- Purpose: a journal on a throttle shaft for a small plastic lever, and a spacer in the clamped stack between ball bearing and gear.
- Heights are from the bearing's end face.
- The shaft inside is 7.88 mm across.
- Bearing inner ring: 8 mm bore, 10.6 mm outside; only this ring may be touched. Round it a fixed retaining ring, 13.2 mm inside, stands 0.4 mm high.
- Lever: 10.2 mm bore, from 1.6 to 10.6 mm high; its lower end face is 12.5 mm across and needs something to rest on.
- Gear plate: underside at 10.8 ±0.05 mm.
- An M4 screw clamps the stack with about 4 kN. The lever swings 7° on the journal under spring forces of some 30 N.
- Greased, -40 to 120 °C. Make 100,000 a year.

The clamp force passes through this part, so it must be metal: 4 kN on the 8 to 10 mm ring is about 140 MPa. C10C steel, cold headed and pierced, carries that and costs little per piece. The open rim is then ground, because the 10.8 mm length sets the gear's height within 0.05 mm.

The foot is 10.4 mm across and 0.5 mm high. It bears on the inner ring alone and lifts the collar 0.5 mm clear of the rest of the bearing. The retaining ring lies round the foot: its top is 0.1 mm below the collar, and its bore is 0.4 mm outside the collar's rim all round.

The collar is 12.4 mm across and 1 mm thick, and gives the lever's end face a seat. Its top at 1.5 mm leaves the lever 0.1 mm below and 0.2 mm above.

The journal is 10 mm across, for 0.2 mm of running play. Diameters only step down from the collar, so the part leaves the heading die without an undercut.

CAD program (OpenSCAD, mm):

```openscad
// Lever bush. The lever's journal. The gear screw clamps gear plate (INSERT_Y), bush and inner ring against the shaft's shoulder.
// Heights run along y, and the bearing's end face is at y = 37.4.

$fn = 96;

BALL_BORE = 8;
BALL_W = 5;
BALL_Y = 32.4;
INSERT_Y = 48.2;
BUSH_D = 10;
COLLAR_Y = 38.9;
RIM_R = 0.2;

// quarter round about centre c, counterclockwise from angle start
function quarter(c, start) = [for (i = [0:8]) let (a = start + i * 90 / 8) c + RIM_R * [cos(a), sin(a)]];

BUSH = concat(
    [[BALL_BORE / 2, BALL_Y + BALL_W], [5.2, BALL_Y + BALL_W], [5.2, COLLAR_Y - 1]],
    // the collar's two rims
    quarter([6.2 - RIM_R, COLLAR_Y - 1 + RIM_R], -90),
    quarter([6.2 - RIM_R, COLLAR_Y - RIM_R], 0),
    [[BUSH_D / 2, COLLAR_Y]],
    // the outer rim at the gear plate
    quarter([BUSH_D / 2 - RIM_R, INSERT_Y - RIM_R], 0),
    [[BALL_BORE / 2, INSERT_Y]]
);

rotate([-90, 0, 0])
    rotate_extrude()
        polygon(BUSH);
```
